A hose reel is slowed by a sprung friction pad on its disc; this part guides the pad and holds the knob that loads the spring, and it sits in a 20.2 mm hole in a stainless steel frame plate. Measured from the disc's face along the pad's axis, the plate lies from 37 to 43 mm, the pad is 15.7 mm in diameter and 24 mm long with a 10 mm spring in its back, and the knob's M12 stud, 20 mm long, must come to a hard stop with its tip at 32 mm. The greatest drag is 5.6 N m, with the pad 111 mm from the reel's axis; the reel works in rain, and 100 parts are needed a year.

The drag pushes the pad sideways with 5.6 / 0.111 = 50 N, so the guide should reach close to the disc. The 16 mm bore starts 5 mm from the disc and surrounds 19 of the pad's 24 mm.

The part is turned from 304 bar and welded into the plate. Free-cutting 303 would turn faster but welds badly. A 20 mm spigot passes through the hole, and the 24 mm body behind it stops on the plate's inner face, which sets the depth before welding.

The M12 thread runs through the spigot and 4 mm into the body, 19 mm in all. The spigot's outer end lies 52 mm from the disc: the knob seats there, its 20 mm stud ends at 32 mm, and the drag can't be set higher. The walls round bore and thread are both 4 mm.

CAD program (build123d, mm):

```python
"""Brake boss. Welded into the frame plate, whose inner face is z = 0, 37 mm from the disc; z points away from the disc. It guides the pad"""

from build123d import *

WEB_T = 6
BRAKE_BOSS = 32


def outline(points, plane=Plane.XY):
    """A polygon; a third number rounds that corner."""
    with BuildSketch() as sketch:
        Polygon(*[p[:2] for p in points], align=None)
        for x, y, radius in (p for p in points if len(p) == 3):
            fillet(sketch.vertices().sort_by_distance((x, y, 0))[0], radius)
    face = sketch.sketch.face()
    return plane * (face if face.normal_at().Z > 0 else -face)


def half_section(points):
    """(radius, height) round the section of a turned piece; a third number chamfers that corner."""
    corners = []
    for before, here, after in zip(points[-1:] + points[:-1], points, points[1:] + points[:1]):
        spot = Vector(*here[:2])
        cut = [spot + (Vector(*other[:2]) - spot).normalized() * here[2] for other in (before, after)] if len(here) == 3 else [spot]
        corners += [(p.X, p.Y) for p in cut]
    return outline(corners, Plane.XZ)


with BuildPart() as boss:
    revolve(half_section([(6, WEB_T + 9), (10, WEB_T + 9, 0.5), (10, 0), (12, 0), (12, -BRAKE_BOSS, 0.5), (8, -BRAKE_BOSS, 0.5), (8, -4), (6, -4)]), Axis.Z)  # M12

result = boss.part
```
